A tracked washing vehicle stands on two long sills, and each track hangs outboard of its sill on welded legs. This part ties the two sills together at a pair of legs.

- The sills are rectangular tubes, 80 mm wide and 160 mm high, with a 5 mm wall. Their inner faces are parallel and 750 mm apart.
- The part meets both inner faces squarely, level with the sills.
- Worst load: 17.7 kN on one pair of legs, acting 275 mm outboard of the sill's centre. This bends the part with 4.9 kN m in the vertical plane. Allow double for shocks.
- It sits close to wet gravel.
- 60 a year.

The job is to carry 4.9 kN m from one sill to the other, so depth matters most. I use the sills' own section, 80 x 160 x 5 in S355, standing upright. Its section modulus, with the rounded corners, is about 90 cm³, which gives 54 MPa, or about 109 MPa with the shock allowance. An 80 mm square tube with the same wall would see 149 MPa before any shock, which is a lot for a welded end that flexes at every bump.

The equal height also brings the tube's top and bottom walls level with those of the sills, so the bending passes into them rather than into the middle of a thin side wall. The weld must fill the gap at the sill's rounded corners.

The piece is sawn square to 750 mm and welded at both ends. It needs no holes.

The part in OpenSCAD (millimetres):

```openscad
// Cross tube.

$fn = 96;

SILL = [80, 160, 5];
SILL_X = 415;
eps = 0.01;

module rounded_rectangle(w, h, r) {
    offset(r) square([w - 2 * r, h - 2 * r], center = true);
}

// Rectangular tube [w, h, wall] along z.
module hollow_section(size, length) {
    w = size[0];
    h = size[1];
    wall = size[2];
    difference() {
        linear_extrude(length)
            rounded_rectangle(w, h, 2 * wall);
        translate([0, 0, -eps])
            linear_extrude(length + 2 * eps)
                rounded_rectangle(w - 2 * wall, h - 2 * wall, wall);
    }
}

hollow_section(SILL, 2 * SILL_X - SILL[0]);
```
